Between two yoke faces 96.25 mm apart, each limb of a 50 Hz reactor is a column of three equal iron pieces, separated from each other and from the yokes by four non-magnetic gaps that total 3.25 mm. In short overloads this piece carries 3.1 mWb peak along the column and a pull of 1.9 kN across each gap, 100 times a second; it passes through a coil former with a bore 40.8 mm wide, between two straps that stand 51 mm apart. The finished column is varnished and baked, and 54,000 pieces are made a year.

The height follows from the column: (96.25 − 3.25)/3 = 31 mm. The section fills the room between the straps, 51 mm, and is 40 mm wide, which leaves 0.4 mm to the bore on each side. At 3.1 mWb that gives 1.52 T, or 1.6 T in the steel itself, short of saturation.

The block is a stack of 0.35 mm grain-oriented sheets, punched as plain rectangles with the grain running up the column, along the flux. Thin sheets keep eddy currents down. They are squared in a jig and bonded, so the gap faces come out flat without holes or rivets. The 1.9 kN pull spreads over 2,040 mm², only 0.9 MPa.

The part in build123d (millimetres):

```python
"""Limb block."""

from build123d import *

LIMB_W = 40
STACK = 51
BLOCK_H = 31
ON_FLOOR = (Align.CENTER, Align.CENTER, Align.MIN)

with BuildPart() as block:
    Box(LIMB_W, STACK, BLOCK_H, align=ON_FLOOR)

result = block.part
```
